- Drives a dividing head's spindle from a hand crank: 40 turns to one. The cut must not turn it back.
- Lengths run from the body's crank side, outward positive.
- Wheel: bronze, 40 teeth, module 2; its axis crosses at -67 mm, centres 55.5 mm apart.
- Bush: 36 mm bore from -134 to -30 mm, then 20 mm bore to 6 mm. The shaft enters from the far end.
- Thrust: a 2 mm bronze washer at each end of the 20 mm bore; an M20 x 1 lock nut, 10 mm wide, outside.
- A sleeve with a 17 mm bore turns on the shaft from 20 to 106 mm.
- Crank: 10 mm wide slot, from 114 to 124 mm, behind a spacer of 14 mm bore. Its index pin locks it to a hole plate on the sleeve; a stop pin holds the plate or, in helical milling, the change gears do.
- Load: 60 Nm on the wheel, 60/0.04 = 1,500 N along the shaft.
- Grease inside, coolant outside. 400 a year.

Forty turns on a 40-tooth wheel call for a single thread. The centres leave a pitch diameter of 2 x (55.5 - 40) = 31 mm, and the 6.28 mm lead then climbs at 3.7°, shallow enough to hold at rest. But it holds only while friction in the mesh stays above about 0.06, and a cut's vibration can take it lower. So the lead alone does not keep the cut from turning the crank: during every cut the index pin must stand in the hole plate, and the stop pin or the change gears must hold the plate, which otherwise turns with the crank.

The worm measures 35 mm over its threads and has to pass through the 36 mm bore. So the far journal is 35.97 mm, larger than the worm, and the near one 19.97 mm. They support the worm about 36 mm to each side of its middle. The 25 mm necks lie below the thread's 26 mm root, so the tool runs out.

The 1,500 N thrust goes through a shoulder at -32 mm or through the nut. On the shoulder it is about 9 MPa.

Outside, the shaft steps down to 16.96 mm for the sleeve and 13.96 mm for the crank, with flats 9.96 mm apart. It ends 0.5 mm inside the crank, so a screw in its M6 end thread clamps the crank.

Nitriding hardens the 31CrMoV9 with little distortion. Only the journals are ground afterwards.

The model, in build123d:

```python
"""Worm shaft."""

from math import pi, radians, tan
from build123d import *

RUN = 0.04
CLOSE = 0.03
SLIP = 0.02
PITCH = {3: 0.5, 4: 0.7, 5: 0.8, 6: 1, 8: 1.25, 10: 1.5, 12: 1.75, 16: 2}  # ISO metric coarse
TAP_DEPTH = {4: 7.5, 5: 9.5, 6: 11, 8: 14, 10: 12.5}
LEAD_IN = 0.5
HALF = 67
MODULE = 2
BACKLASH = 0.15
WORM_D = 31
WORM_L = 32
WORM_LEAD, WORM_BACKLASH, WORM_NECK = pi * MODULE, 0.05, 25
ECCENTRIC_IN = 30
ECCENTRIC_FLANGE = 6
JOURNAL_D = 20
THRUST_T = 2
SLEEVE_BORE = 17
SLEEVE_FLOOR = 20
FAR_JOURNAL_D, FAR_JOURNAL = 36, (-132, -103)
SLEEVE_END = 106
CRANK_BACK = 114
CRANK_T = 10
CRANK_ANGLE = 102
CRANK_SEAT = 14
CRANK_FLATS = 10
CRANK_FACE = CRANK_BACK + CRANK_T
WORM_GROOVE = -HALF + WORM_LEAD * (CRANK_ANGLE - 90) / 360
UP, CUT = (Align.CENTER, Align.CENTER, Align.MIN), Mode.SUBTRACT


class Turned(BasePartObject):
    """A half section of (diameter, z) corners, revolved about z; a third number chamfers its corner."""

    def __init__(self, *corners, mode=Mode.ADD):
        at, points = [Vector(c[0] / 2, c[1]) for c in corners], []
        for i, corner in enumerate(corners):
            ends = (at[i - 1], at[(i + 1) % len(at)])
            points += [at[i] + (end - at[i]).normalized() * corner[2] for end in ends] if any(corner[2:]) else [at[i]]
        with BuildPart() as solid:
            with BuildSketch(Plane.XZ):
                Polygon(*points, align=None)
            revolve(axis=Axis.Z)
        super().__init__(solid.part, mode=mode)


class Shaft(Turned):
    """Steps of (diameter, z at which it ends) from z = start, with both ends chamfered; the diameters in seats have a lead-in."""

    def __init__(self, start, *steps, bore=0, ends=(0.5, 0.5), seats=(), mode=Mode.ADD):
        starts = [start] + [z for _, z in steps]
        corners = [(d, z) for (d, end), begin in zip(steps, starts) for z in (begin, end)]
        between = [(d, z, LEAD_IN * (round(d) in seats and d == max(e for e, at in corners if at == z))) for d, z in corners[1:-1]]
        super().__init__((bore, start), (*corners[0], ends[0]), *between, (*corners[-1], ends[1]), (bore, starts[-1]), mode=mode)


def bore(d, start, end):
    Shaft(start, (d, end), ends=(0, 0), mode=CUT)


def drilled(d, depth):
    Turned((0, 0), (d, 0), (d, -depth), (0, -depth - 0.18 * d), mode=CUT)


def tapped(d, depth=None):
    depth = depth or TAP_DEPTH[d]
    bore(d, -depth, 0)
    drilled(d - PITCH[d], depth + 3 * PITCH[d])


def rack_gap(module, pitch_line, at, backlash=BACKLASH):
    """Corners (height, length) of a 20 degree gap."""
    flank = [(pitch_line + h * module, pi * module / 4 + backlash / 2 + h * module * tan(radians(20))) for h in (-1.25, 1.2)]
    return [(r, at - w) for r, w in flank] + [(r, at + w) for r, w in flank[::-1]]


WORM_COLLAR = -ECCENTRIC_IN - THRUST_T


def worm_blank():
    with BuildPart() as blank:
        Shaft(FAR_JOURNAL[0], (FAR_JOURNAL_D - CLOSE, FAR_JOURNAL[1]), (WORM_NECK, -HALF - WORM_L / 2), (WORM_D + 2 * MODULE, -HALF + WORM_L / 2),
              (WORM_NECK, WORM_COLLAR), (JOURNAL_D - CLOSE, ECCENTRIC_FLANGE + 1), (JOURNAL_D, SLEEVE_FLOOR - 0.1), (SLEEVE_BORE - RUN, SLEEVE_END + 0.1),
              (CRANK_SEAT - RUN, CRANK_FACE - 0.5), seats=[SLEEVE_BORE])
    return blank.part


start = WORM_GROOVE - 4 * WORM_LEAD
with BuildPart() as groove:
    with BuildLine():
        Helix(WORM_LEAD, WORM_LEAD, WORM_D / 2, center=(0, 0, start))
    with BuildSketch(Plane.XZ):
        Polygon(*rack_gap(MODULE, WORM_D / 2, start, WORM_BACKLASH), align=None)
    sweep(is_frenet=True)
with BuildPart() as shaft:
    add(worm_blank())
    for turn in range(1, 7):
        add(groove.part.moved(Pos(0, 0, turn * WORM_LEAD)), mode=CUT)
    with Locations(*[(0, side * (CRANK_FLATS / 2 + 2.5 - SLIP), CRANK_BACK - 1) for side in (1, -1)]):
        Box(CRANK_SEAT, 5, CRANK_T + 1, align=UP, mode=CUT)
    with Locations((0, 0, CRANK_FACE - 0.5)):
        tapped(6)

result = shaft.part
```
